- Job: close the guide of a push-down latch from below, carry its return spring and stop its travel both ways.
- Datum: the latch's axis, with z = 0 at the seat that this part lies up against.
- Recess for it: 35.3 × 17.7 mm at the seat, open below.
- Latch stem: passes down through this part, 6.4 mm in diameter there at rest and 6.5 mm when pressed. A washer of 9 mm diameter under the stem's end comes up against this part at rest.
- Spring: 9.2 mm outside, 8 mm inside, standing on top; 3.7 N at rest, 4.5 N pressed.
- Pressed fully, the latch's hollow skirt, 22 × 15 mm, lands on top. Allow 20 N from a thumb.
- Two plastic bosses for fixing, at x ±14.2, y −5, with 1.7 mm holes.
- Household dust, damp hands. 50,000 a year.

A thumb's 20 N lands between two fixings 28.4 mm apart, and the part should stay thin. In plastic it would need ribs, so I use a flat steel plate of 35 × 17.4 × 0.8 mm, held by two 2.2 mm screws.

The weakest section is across the stem's hole, where 17.4 − 6.7 = 10.7 mm is left. With all 20 N at the middle, the moment is 20 × 28.4 / 4 = 142 N mm and the stress about 125 MPa. That is below the yield of DC01, and the skirt really spreads the load toward the screws.

The screws sit 5 mm off the latch's axis, so the load also tips the plate, with 20 × 5 = 100 N mm. Its near edge, 3.7 mm beyond the screws, then bears on the seat with 27 N, and each screw pulls with (20 + 27) / 2, about 24 N, which is light for a 2.2 mm screw in plastic. If only the 4 mm of plate left beside each screw hole, between skirt and end, took its 50 N mm, the stress there would be about 117 MPa, also below the yield.

The hole is 6.7 mm. It clears the stem by at least 0.1 mm all round, yet is smaller than the spring's 8 mm inside and the washer's 9 mm, so both bear on metal. The screw holes are 2.5 mm and the corners have a 1 mm radius.

Holes and outline are punched in one stroke of a compound die, which keeps them true to each other. Tumbling takes off the burrs, and a 20 µm lacquer keeps rust away.

CAD program (build123d, mm):

```python
"""Latch plate. The origin is on the latch's axis, at the plate's underside; the seat that it lies up against is at z = 0.8."""

from build123d import *

SMALL, LARGE = 2.2, 2.9  # thread-forming screws
CLEAR = {SMALL: 2.5, LARGE: 3.2}
CATCH_Y = 138
CATCH_STEM_R = 3.2
PLATE_W = 35
PLATE_L = 17.4
PLATE_T = 0.8
PLATE_SCREWS = [(-14.2, 133), (14.2, 133)]


def disc(r, *at):
    with BuildSketch() as s:
        with Locations(*(at or [(0, 0)])):
            Circle(r)
    return s.sketch


def poly(*corners):
    """A polygon; a corner's third number is its radius."""
    with BuildSketch() as s:
        turn = sum(a[0] * b[1] - b[0] * a[1] for a, b in zip(corners, corners[1:] + corners[:1]))
        Polygon(*[c[:2] for c in corners[:: 1 if turn > 0 else -1]], align=None)
        for c in corners:
            if len(c) > 2 and c[2]:
                fillet(s.vertices().sort_by_distance((*c[:2], 0))[0], c[2])
    return s.sketch


def rect(x0, x1, y0, y1, r=0):
    return poly((x0, y0, r), (x1, y0, r), (x1, y1, r), (x0, y1, r))


def oblong(w, l, r=0, at=(0, 0)):
    return rect(at[0] - w / 2, at[0] + w / 2, at[1] - l / 2, at[1] + l / 2, r)


with BuildPart() as plate:
    extrude(oblong(PLATE_W, PLATE_L, 1) - disc(CATCH_STEM_R + 0.15) - disc(CLEAR[SMALL] / 2, *[(x, y - CATCH_Y) for x, y in PLATE_SCREWS]), PLATE_T)

result = plate.part
```
